A servo motor's front ball bearing, 20 x 47 x 14 mm, sits flush with the end of its boss and is the only one that locates the rotor lengthwise. Something must hold its outer ring in when the shaft is pushed rearward, as happens when a gearbox is slid on; a 120 N spring pushes the other way. The boss has four M4 threads on a 61 mm circle. Around it is a 74 mm bore, with 13 mm free behind the boss, and the turning inner ring and shaft must not be touched. 3,000 are needed a year.

The push is light and the boss is flat, so a plain ring of 2 mm DC01 sheet does the job. It is laser-cut, which needs no tool at 3,000 a year, then tumbled and zinc-plated.

The 41 mm bore covers the outer 3 mm of the 47 mm bearing all round. That catches the outer ring and stays well clear of the inner one. The outside is 70 mm, 2 mm clear of the surrounding bore on every side. The four 4.5 mm holes leave 2.25 mm of metal to the rim. With 4 mm screw heads the whole stands 6 mm behind the boss, less than half of the free depth. Both faces are alike, so it can't be fitted the wrong way round.

The part in FreeCAD (millimetres):

```python
"""Bearing keeper."""

import FreeCAD as App
import Part
from FreeCAD import Vector
from math import cos, radians, sin

CLEARANCE = {2.5: 2.9, 3: 3.4, 4: 4.5, 5: 5.5, 6: 6.6, 8: 9}
KEEPER_D, KEEPER_BORE, KEEPER_T, KEEPER_PCD = 70, 41, 2, 61


def polar(radius, angle):
    return radius * cos(radians(angle)), radius * sin(radians(angle))


def bolt_circle(diameter, count, start=0):
    return [polar(diameter / 2, start + k * 360 / count) for k in range(count)]


KEEPER_SCREWS = bolt_circle(KEEPER_PCD, 4)

keeper = Part.makeCylinder(KEEPER_D / 2, KEEPER_T)
keeper = keeper.cut(Part.makeCylinder(KEEPER_BORE / 2, KEEPER_T))
for x, y in KEEPER_SCREWS:
    keeper = keeper.cut(Part.makeCylinder(CLEARANCE[4] / 2, KEEPER_T, Vector(x, y, 0)))

result = keeper
Part.show(result)
```
